A gripper jaw carries a finger mount and slides 10 mm on two 4 mm rods, driven by a 5 mm pin. Take as datum the gripper's centre plane, level with the pin along the stroke and with the piston axis in height: the pin stands at x 16 up to z 19.5, and the rods lie at x 4 and 22, z 16.4, half in the walls of an 18 mm channel, 57 long, with its floor at z 12.8, its mouth in the body's flat top at z 20 and the pin moving ±5 about its middle; the mount sits on z 28, centred at y -32.3, with M5 screws at x ±16.5, y -28.6 and 4 mm dowels at x ±16.5, y -37, under a cover with a 45.6 mm tunnel and its roof at z 28.4. An opposed jaw's runner passes below z 19.7, a blocked finger brings 510 N along the stroke at z 58, and 3,000 are needed yearly in dusty cells.

The finger force acts 41.6 mm above the rods, so the runner should be as long as the channel allows. The channel's 57 mm less the 10 mm stroke leaves 47 mm; the runner takes 44 and stays 1.5 mm from each end.

The plate is 7.7 mm thick, with its underside at z 20.3, 0.3 mm above the body and 0.6 mm above the opposed runner. It joins its own runner over only 17.4 x 9.5 mm. The weakest section is the runner just behind this joint, 17.4 x 6.6 mm less the rod grooves: 510 × 41.6 / 123 = 172 MPa in tilting, which hardened 42CrMo4 carries.

The jaw is milled in two set-ups and the runner is hardened. Its rod grooves are open to the side, so a form wheel can grind them straight through. Their ends flare by 0.05 mm to let the rods in. The pin's slot is 5 mm along the stroke and 5.6 across it, so it drives with hardly any play and does not force the jaw sideways.

The part in build123d (millimetres):

```python
"""Jaw. Plate toward -y; the runner under its +x side reaches on beneath the other jaw."""

import math
from build123d import *

BODY_TOP = 20
BORE_X = 16
CHANNEL_IN, CHANNEL_OUT, CHANNEL_FLOOR = 4, 22, 12.8
ROD_D, ROD_Z = 4, 16.4  # the body's grooves are H8 after hard anodising
PRESS = 0.02  # interference of pressed pins
REAM_STOCK, REAM_ROOM = 0.2, 0.6  # a reamed hole is drilled so much smaller and deeper
EDGE = 0.3
ROOT_R = 0.5
JAW_W, JAW_NOSE, JAW_TOP, JAW_GAP = 44.5, 42.4, 28, 0.3
JAW_HEEL = 12.5  # when open, each jaw lifts out past the other's runner
RUNNER_L, RUNNER_GAP = 44, 0.3
ROD_PLAY = 0.01  # across both rods of a jaw, set by choosing them from grades 0.005 apart
FLARE, FLARE_L, GROOVE_LIP_R = 0.05, 1, 0.2  # the grooves are eased at their ends and lips
PIN_FLOAT = 0.6  # the drive pin's slot in the runner is so much longer across the jaw
JAW_UNDER, JAW_CORNER_R = BODY_TOP + JAW_GAP, 0.5
RUNNER_X, RUNNER_W = (CHANNEL_IN + CHANNEL_OUT) / 2, CHANNEL_OUT - CHANNEL_IN - 2 * RUNNER_GAP
RUNNER_BASE, RUNNER_TOP = CHANNEL_FLOOR + RUNNER_GAP, BODY_TOP - RUNNER_GAP
ADAPTER_Y = 32.3
FIX_X, FIX_SCREW_Y, FIX_DOWEL_Y = 16.5, 3.7, -4.7
FIX_SCREW_D = 5
DOWEL_D = 4
DOWEL_IN = 5
DRIVE_PIN_D = 5
ON_BASE = (Align.CENTER, Align.CENTER, Align.MIN)
HANGING = (Align.CENTER, Align.CENTER, Align.MAX)
SIDES = (1, -1)
RODS = [(side * x, ROD_Z) for side in SIDES for x in (CHANNEL_OUT, CHANNEL_IN)]
FIX_SCREWS = [(side * FIX_X, FIX_SCREW_Y) for side in SIDES]
FIX_DOWELS = [(side * FIX_X, FIX_DOWEL_Y) for side in SIDES]


def tan(degrees):
    return math.tan(math.radians(degrees))


def lead_in(d):
    """The chamfer at the mouth of a hole, from z = 0 downward."""
    with BuildPart() as mouth:
        Cone(d / 2 - EDGE, d / 2 + EDGE, 2 * EDGE, align=HANGING)
    return mouth.part


def drilled(d, depth, point=140):
    """A blind hole with its drill point, from z = 0 downward."""
    with BuildPart() as hole:
        with BuildSketch(Plane.XZ):
            Polygon((0, 0), (0, -depth - d / 2 / tan(point / 2)), (d / 2, -depth), (d / 2, 0), align=None)
        revolve(axis=Axis.Z)
    return hole.part


def reamed(d, depth):
    """A blind reamed hole with its lead-in and pilot hole, from z = 0 downward."""
    with BuildPart() as hole:
        add(drilled(round(d - REAM_STOCK, 1), depth + REAM_ROOM))
        Cylinder(d / 2, depth, align=HANGING)
        add(lead_in(d))
    return hole.part


def rod_groove():
    """The room for a rod along the runner, flared at both ends."""
    r, end = (ROD_D + ROD_PLAY) / 2, RUNNER_L / 2
    with BuildPart() as groove:
        with BuildSketch():
            Polygon((0, end), (0, -end), (r + FLARE, -end), (r, FLARE_L - end), (r, end - FLARE_L), (r + FLARE, end), align=None)
        revolve(axis=Axis.Y)
    return groove.part


dowel_hole, groove = reamed(DOWEL_D - PRESS, DOWEL_IN), rod_groove()
with BuildPart() as waste:  # all round the plate, down to the runner's top
    with BuildSketch(Plane.XY.offset(RUNNER_TOP)):
        Rectangle(3 * JAW_W, 3 * JAW_NOSE)
        with Locations((0, -JAW_NOSE)):
            RectangleRounded(JAW_W, JAW_NOSE - JAW_HEEL, JAW_CORNER_R, align=(Align.CENTER, Align.MIN), mode=Mode.SUBTRACT)
    extrude(amount=JAW_TOP)
    fillet(waste.faces().sort_by(Axis.Z)[0].inner_wires()[0].edges(), ROOT_R)
with BuildPart() as jaw:
    with Locations((0, 0, JAW_UNDER)):
        Box(2 * JAW_W, 2.5 * JAW_NOSE, JAW_TOP - JAW_UNDER, align=ON_BASE)
    with BuildSketch(Plane.XY.offset(RUNNER_BASE)):
        with Locations((RUNNER_X, 0)):
            RectangleRounded(RUNNER_W, RUNNER_L, JAW_CORNER_R)
    extrude(amount=JAW_UNDER - RUNNER_BASE)
    underside = jaw.faces().filter_by(Plane.XY).sort_by(Axis.Z)[1]
    fillet(underside.inner_wires()[0].edges(), ROOT_R)
    add(waste.part, mode=Mode.SUBTRACT)
    chamfer(jaw.edges().group_by(Axis.Z)[-1], EDGE)
    with Locations(*[(x, 0, z) for x, z in RODS[:2]]):
        add(groove, mode=Mode.SUBTRACT)
    lips = jaw.edges().filter_by(Axis.Y).filter_by_position(Axis.Z, ROD_Z - ROD_D / 2, ROD_Z + ROD_D / 2)
    fillet(lips.filter_by(lambda e: abs(abs(e.center().X - RUNNER_X) - RUNNER_W / 2) < 0.01), GROOVE_LIP_R)
    with BuildSketch(Plane.XY.offset(RUNNER_BASE)):
        with Locations((BORE_X, 0)):
            SlotOverall(DRIVE_PIN_D + PIN_FLOAT, DRIVE_PIN_D)
    extrude(amount=RUNNER_TOP - RUNNER_BASE, mode=Mode.SUBTRACT)
    chamfer(jaw.faces().sort_by(Axis.Z)[0].inner_wires()[0].edges(), EDGE)
    with Locations((0, -ADAPTER_Y, JAW_TOP)):
        with Locations(*FIX_SCREWS):
            CounterSinkHole(FIX_SCREW_D / 2, FIX_SCREW_D / 2 + EDGE, counter_sink_angle=90)
        with Locations(*FIX_DOWELS):
            add(dowel_hole, mode=Mode.SUBTRACT)

result = jaw.part
```
